- Job: side plate of a lift carriage. It joins the front plate to the guide rollers.
- Datum: front face of the 12 mm front plate, and mid-height. Distances run rearward, heights up and down.
- Front plate: stands between the two cheeks, 325 mm high, and is never taken off.
- Four rollers on M8 screws at 80 and 139.6 mm, heights ±120.5.
- Cross bridge: three M6 at 81 mm, heights 0 and ±50.
- Rear cover: M4 at 198 mm, heights ±110; its back face is at 215 mm.
- Two plastic guide pads with 8 mm stems, 5 mm long, on the inner face at 109.8 mm, heights ±148.
- Trim strips on the top and bottom edges: M4 at 40 and 180 mm.
- Load: up to 1.4 kN at a roller.
- People brush past the outer face, so nothing may stand out from it.
- 100 a year.

Almost every size here comes from what bolts on, so the real choice is the plate. I use 8 mm S235, laser-cut to 215 x 325 mm. It welds to the front plate without any bending, and carries the roller forces in its own plane, where it is stiffest.

The outer face must be smooth, so all screws through it are countersunk. The M8 heads set the thickness: they are 5 mm deep and leave 3 mm of plate below.

The pads' stems press into blind 8 mm seats from inside. At 5 mm deep they too leave 3 mm, so nothing shows outside. The trim threads go into the middle of the top and bottom edges, with 2 mm of steel on either side of each M4. All holes are symmetrical about mid-height, so one plate serves left and right when turned over.

CAD program (FreeCAD, mm):

```python
"""Carriage cheek, as fitted on the right: x runs outward from the carriage's middle, y rearward from 130 mm behind the front plate's front face, z up from mid-height."""

import FreeCAD as App
import Part
from FreeCAD import Vector

SIDES = (-1, 1)
PITCH = {3: 0.5, 4: 0.7, 5: 0.8, 6: 1, 8: 1.25, 10: 1.5, 12: 1.75, 20: 2.5}
CLEARANCE = {3: 3.4, 4: 4.5, 5: 5.5, 6: 6.6, 8: 9, 10: 11, 12: 13.5}
plate_t = 12  # of the cross bridge, whose screws sit in its middle
rail_t = 19.6
rail_y = -20.2
race_d = 40
car_w = 320
car_front = -130
car_back = 85
car_h = 325
cheek_t = 8
trim_t = 4
cheek_x = car_w / 2 - cheek_t
roller_z = 120
roller_throw = 0.5
pad_z = 148
roller_y = [rail_y + s * (rail_t + race_d) / 2 for s in SIDES]
bridge_y = -55
X, Z = Vector(1, 0, 0), Vector(0, 0, 1)


def seats(spots, way):
    """Places on a face, each with the way out of it."""
    return [(Vector(*spot), way) for spot in spots]


def under(places, depth):
    return [(spot - way * depth, way) for spot, way in places]


def pair(half, middle=0):
    return (middle - half, middle + half)


roller_screws = seats([(car_w / 2, y, s * (roller_z + roller_throw)) for y in roller_y for s in SIDES], X)
bridge_screws = seats([(car_w / 2, bridge_y + plate_t / 2, z) for z in (-50, 0, 50)], X)
back_screws = seats([(car_w / 2, 68, z) for z in pair(110)], X)
pad_seats = seats([(cheek_x, rail_y, z) for z in pair(pad_z)], X * -1)
trim_screws = [(Vector(cheek_x + cheek_t / 2, y, s * (car_h / 2 + trim_t)), Z * s) for s in SIDES for y in (-90, 50)]


def bore(shape, places, d, depth):
    for spot, way in places:
        shape = shape.cut(Part.makeCylinder(d / 2, depth, spot, way * -1))
    return shape


def clear(shape, places, m, depth):
    return bore(shape, places, CLEARANCE[m], depth)


def countersink(shape, places, m, depth):
    """For ISO 10642, whose head is 2.24 x the thread across."""
    shape = clear(shape, places, m, depth)
    for spot, way in places:
        shape = shape.cut(Part.makeCone(1.12 * m, m / 2, 0.62 * m, spot, way * -1))
    return shape


def blind_tap(shape, places, m, depth):
    """A thread with its core hole two pitches deeper."""
    shape = bore(shape, places, m, depth)
    return bore(shape, places, m - PITCH[m], depth + 2 * PITCH[m])


p = Part.makeBox(cheek_t, car_back - car_front, car_h, Vector(cheek_x, car_front, -car_h / 2))
p = countersink(p, roller_screws, 8, cheek_t)
p = countersink(p, bridge_screws, 6, cheek_t)
p = countersink(p, back_screws, 4, cheek_t)
p = bore(p, pad_seats, 8, 5)
p = blind_tap(p, under(trim_screws, trim_t), 4, 10)

result = p
Part.show(result)
```
